- Closes the battery bay on the underside of a hand-held torque tool, and is taken off by the user at each battery change.
- Datum: the tool's axis, x along it, z up.
- Housing: octagon 50 across flats, so its bottom lies at z −25 with a 45 degree slope on each side. The seat is 52.3 long and reaches y ±15.6, up both slopes; its floor is 1.6 below the outer surface.
- Two posts at x ±15, y 0 end at z −21.9 and hold M2 brass threads, 4 deep.
- Cells: two, up to 10.5 across, axes at y ±7.8, z −17.8. They must not be squeezed.
- M2 × 5 screws, heads 4 across and 1.6 high, must not stand out.
- Must stay shut in a 1 m drop; oily hands; 30,000 a year.

Because the bay is wider than the housing's bottom flat, the cover wraps round onto both slopes. It is 52 × 31 mm and 1.6 mm thick, flush with the octagon outside, with 0.15 mm play at its long edges. The inside lies at z −23.4, which clears the largest cell, at −23.05, by 0.35 mm. On the slopes the gap is only 0.05 mm: (7.8 + 17.8) / √2 + 5.25 = 23.35 against 23.4.

The screws hold better than a clip, which could spring open in a fall. A 6.7 mm boss round each screw reaches 1.5 mm inward to meet its post, passing between the cells. The head sinks 0.2 mm below the surface and bears on 1.3 mm of plastic, leaving 3.7 mm of screw in the thread.

ABS is tough enough for drops and cheap to mould at 30,000 a year. The bosses and sinks lie along z and the edges have no undercut, so the mould opens straight. A 4 mm wide notch in one long edge takes a fingernail to lift the cover.

CAD program (CadQuery, mm):

```python
"""Battery cover."""

from math import cos, pi, radians, sqrt, tan
import cadquery as cq

FLATS = 50
LENGTH = 60
HALF = FLATS / 2
CORNER_R = 1.5
SIDE_DRAFT, DRAFT, RIB_DRAFT = 2, 1, 0.75
WALL, RIB = 2, 1.2
COS45 = cos(radians(45))
SEAT = 1.5
FIT = 0.15  # play a side round pieces that lie in a moulded pocket
COVER_L, COVER_W, COVER_R, NAIL_NOTCH = 52, 31, 2, (4, 1.2)
COVER_T = 1.6
COVER_SCREWS = [(-15, 0), (15, 0)]
BOLT_D = 2
BOLT_HEAD = (4, 1.6)
BOLT_SUNK = 0.2
COVER_SEAM_Z = COVER_W / 2 - HALF / COS45
COVER_SEAT_Z = -HALF + COVER_T
BOLT_Z = -HALF + BOLT_SUNK + BOLT_HEAD[1]


def prism(inset=0):
    """The octagonal bar, its upright sides drafted both ways from z 0."""
    half = HALF - inset
    side_z = half * (sqrt(2) - 1) / (1 - tan(radians(SIDE_DRAFT)))
    quarter = [(half * sqrt(2) - side_z, side_z), (half * tan(pi / 8), half)]
    upper = [(half, 0), *quarter, *[(-y, z) for y, z in reversed(quarter)]]
    bar = (
        cq.Workplane("YZ")
        .polyline([*upper, *[(-y, -z) for y, z in upper]])
        .close()
        .extrude(LENGTH, both=True)
    )
    if not inset:
        bar = bar.edges("|X").filter(lambda e: abs(e.Center().z) > 1).fillet(CORNER_R)
    return bar


def pegs(places, d, z, height, draft=RIB_DRAFT):
    """Posts or core pins, d across at z; a positive draft narrows them toward the far end."""
    peg = cq.Solid.makeCone(
        d / 2,
        d / 2 - abs(height) * tan(radians(draft)),
        abs(height),
        dir=cq.Vector(0, 0, 1 if height > 0 else -1),
    )
    return cq.Workplane("XY", origin=(0, 0, z)).pushPoints(places).eachpoint(peg, True)


def cover_form():
    """The cover as a bent strip, its long edges square to the slopes."""
    y, z = COVER_W / 2, COVER_SEAM_Z
    side = [(y + WALL, z - WALL), (y - WALL, z + WALL)]
    outline = (
        cq.Workplane("XY", origin=(0, 0, -HALF))
        .sketch()
        .rect(COVER_L, COVER_W)
        .vertices()
        .fillet(COVER_R)
        .finalize()
        .extrude(HALF, taper=RIB_DRAFT)
    )
    return (
        cq.Workplane("YZ")
        .polyline([*side, *[(-y, z) for y, z in reversed(side)], (0, -FLATS)])
        .close()
        .extrude(LENGTH / 2, both=True)
        .intersect(outline)
        .cut(prism(COVER_T))
    )


def cover_sinks():
    return pegs(COVER_SCREWS, BOLT_HEAD[0] + 2 * FIT, BOLT_Z, -HALF - BOLT_Z, -DRAFT)


nail_notch = cq.Workplane("XY", origin=(0, -COVER_W / 2, COVER_SEAM_Z)).box(*NAIL_NOTCH, 2 * WALL)

result = (
    cover_form()
    .intersect(prism())
    .union(pegs(COVER_SCREWS, BOLT_HEAD[0] + 2 * (FIT + RIB), COVER_SEAT_Z, SEAT, DRAFT))
    .cut(cover_sinks())
    .cut(pegs(COVER_SCREWS, BOLT_D + 2 * FIT, BOLT_Z, SEAT))
    .cut(nail_notch)
)
```
